At the loading end of a pile conveyor, the 25 mm tail shaft runs in two flange bearings, each needing an upright side support that continues a 90 mm high channel rail with a 6 mm web; the rail ends 53 mm before the shaft's nominal axis. Each bearing has a 95 mm square flange and four M10 bolts at 70 × 70 mm, and must slide along the conveyor so that two links of 25.4 mm pitch can be taken out, while the shaft has to go in with its sprockets already on. Boards pass 69 mm above the axis, with a 6 mm strip still to be laid on the support's top edge; each support takes 1.2 kN downward and 1.4 kN of chain pull, and 240 are needed a year.

Taking out two links shortens the centre distance by 25.4 mm. The plate gives 35 mm of travel, from 5 mm inward to 30 mm outward, through four 11 mm slots for the bearing's bolts.

A 30 mm slot for the shaft runs out through the plate's free end. The shaft, complete with sprockets, slides in from there with 2.5 mm to spare above and below.

The plate is 180 × 113 mm and 10 mm thick. Its height covers the 95 mm flange with 9 mm over at each edge. With the 6 mm strip on top it stays 6.5 mm under the boards. Between the shaft's slot and the bolt slots 14.5 mm of metal remains.

All slots are laser-cut in one setting from S235, and no machining follows. The plate is then tumbled and welded to the rail's end.

The model, in CadQuery:

```python
"""Tail plate."""

import cadquery as cq

SIDES = (-1, 1)
CLEAR = {4: 4.5, 6: 6.6, 8: 9, 10: 11, 12: 13.5, 16: 17.5, 18: 18.5, 24: 25}
FLANGE_HOLES = 70
CHAIN_PITCH = 25.4  # ISO 606, 16A-2
PLATE = 10
SHAFT_SLOT = 30
CONVEYOR_X = -528
CONVEYOR_PITCHES = 78
TAIL_X = CONVEYOR_X + CONVEYOR_PITCHES * CHAIN_PITCH
CHANNEL_X = (-440, 1400)
SIDE_PLATE_H = 113
TAIL_PLATE_X = 1580
TAKE_UP = (-5, 30)  # more than the pitch that is gained by taking out two links


def square(x, y):
    return [(i * x / 2, j * y / 2) for i in SIDES for j in SIDES]


def slots(points, travel, width):
    """Cutters: each lets a bolt move from and to so far along x."""
    return (
        cq.Workplane("XY")
        .pushPoints([(x + sum(travel) / 2, y) for x, y in points])
        .slot2D(travel[1] - travel[0] + width, width)
        .extrude(PLATE / 2, both=True)
    )


def open_slot(x):
    """The slot by which a shaft is laid into a side plate."""
    return (
        cq.Workplane("XY")
        .center(x + 100, 0)
        .slot2D(200 + SHAFT_SLOT, SHAFT_SLOT)
        .extrude(PLATE / 2, both=True)
    )


blank = (
    cq.Workplane("XY", origin=(CHANNEL_X[1] - TAIL_X, 0, 0))
    .box(TAIL_PLATE_X - CHANNEL_X[1], SIDE_PLATE_H, PLATE, centered=(False, True, True))
    .cut(open_slot(TAKE_UP[0]))
    .cut(slots(square(FLANGE_HOLES, FLANGE_HOLES), TAKE_UP, CLEAR[10]))
)

result = blank
```
